A sprung hold-down presses the sheet onto a shear's table. Two upright rods steer it, and each slides through a fixed guide that also takes the spring's upper end.

Positions are from the rod's axis:
- The rod is 16 mm thick and travels 125 mm.
- The guide stands on the front of a steel bar, 40 mm wide, whose face lies 22 mm behind the axis.
- The coil spring round the rod is 34 mm outside and 26 inside, in a tube of 38 that hangs from the guide. The spring pushes up on the guide with as much as 560 N.
- At the bottom of its travel the hold-down rests on the guide's top. A retaining ring on the rod, about 20 mm across, then lies with its lower side 5.1 mm below that top. It must fit, and must catch the rod if the hold-down is taken off.
- Scale and dust fall on it.
- Two per machine, so 200 a year.

The guide does three things: it steers the rod, carries the spring and stops the hold-down. A slice of 40 mm square bar in S235 does them all. It is as wide as the bar behind it and welds to it along a flat face. Sawing, drilling, reaming and counterboring are all it needs.

The bore is 16.5 mm, 0.25 mm clear all round, so that dust and a slightly tilted hold-down don't jam the rod. Its rim leaves a flat underside for the spring's coils.

From above, a counterbore 26 mm wide and 6 mm deep takes the retaining ring. With the hold-down resting on top, the ring stays 0.9 mm off the floor, so it carries nothing. Take the hold-down away and the ring lands there and holds the rod against the spring.

The slice is 16 mm thick. At the weld the spring bends it with 560 x 22 / 1,707 mm³ = 7 MPa.

CAD program (build123d, mm):

```python
"""Rod guide."""

from math import radians, sin, tan
from build123d import *

DOWN = (0, 0, -1)
UP = (0, 0, 1)
CUT = Mode.SUBTRACT
CUT_Y = 45
CARRIER_T = 20
CARRIER_Y = CUT_Y - CARRIER_T / 2
WAY_W = 40
WAY_PLAY = 0.02
LINER_T = 6
LINER_SEAT = 1
LINER_BACK = CARRIER_T / 2 - LINER_SEAT
WAY_FACE, KEEP_FACE = (CARRIER_Y + s * (LINER_BACK + LINER_T + WAY_PLAY) for s in (1, -1))
KEEP_T = 25
KEEP_FRONT = KEEP_FACE - KEEP_T
HOLD_ROD_Y = -27
GUIDE_H = 16
GUIDE_BORE = 16.5
CATCH_SEAT = (26, 6)


def outline(points):
    """A face through the points; a third number rounds that corner."""
    corners, turns = [Vector(*p[:2]) for p in points], []
    for k, (point, corner) in enumerate(zip(points, corners)):
        if len(point) == 2 or not point[2]:
            turns.append([corner])
            continue
        back, on = (corners[k - 1] - corner).normalized(), (corners[(k + 1) % len(corners)] - corner).normalized()
        half, r = radians(back.get_angle(on)) / 2, point[2]
        turns.append([corner + back * (r / tan(half)), corner + (back + on).normalized() * (r / sin(half) - r), corner + on * (r / tan(half))])
    edges = []
    for turn, following in zip(turns, turns[1:] + turns[:1]):
        if len(turn) == 3:
            edges.append(Edge.make_three_point_arc(*turn))
        if (following[0] - turn[-1]).length > 1e-6:
            edges.append(Edge.make_line(turn[-1], following[0]))
    return Face(Wire(edges))


def rect(u0, u1, v0, v1, r=0):
    return outline([(u0, v0, r), (u1, v0, r), (u1, v1, r), (u0, v1, r)])


def centred(w, h, r=0):
    return rect(-w / 2, w / 2, -h / 2, h / 2, r)


def prism(sketch, axis, start, end, mode=Mode.ADD):
    """Extrudes the sketch along an axis. It is drawn in (y, z) for x, in (x, z) for y, in (x, y) for z."""
    plane = {"x": Plane.YZ.offset(start), "y": Plane.XZ.offset(-end), "z": Plane.XY.offset(start)}[axis]
    extrude(plane * sketch, amount=end - start, dir=plane.z_dir, mode=mode)


def at(place, along=UP, across=None):
    """The place of a copy whose z points along, and whose x points across."""
    return Location(Plane(place, x_dir=across, z_dir=along))


def drill(places, along, d, depth, bore=None, sink=None, blind=False):
    """Holes from the places; bore is a counterbore (d, depth), sink a countersink's diameter; a blind hole ends in the drill's point."""
    mouth = [(bore[0] / 2, 0), (bore[0] / 2, bore[1]), (d / 2, bore[1])] if bore else [(sink / 2, 0), (d / 2, (sink - d) / 2)] if sink else [(d / 2, 0)]
    tool = Solid.revolve(Plane.XZ * outline([(0, 0), *mouth, (d / 2, depth), (0, depth + 0.3 * d * blind)]), 360, Axis.Z)
    add([at(place, along) * tool for place in places], mode=CUT)


with BuildPart() as p:
    prism(Pos(0, KEEP_FRONT - HOLD_ROD_Y - WAY_W / 2) * centred(WAY_W, WAY_W), "z", -GUIDE_H, 0)
    drill([(0, 0, 0)], DOWN, GUIDE_BORE, GUIDE_H, bore=CATCH_SEAT)

result = p.part
```
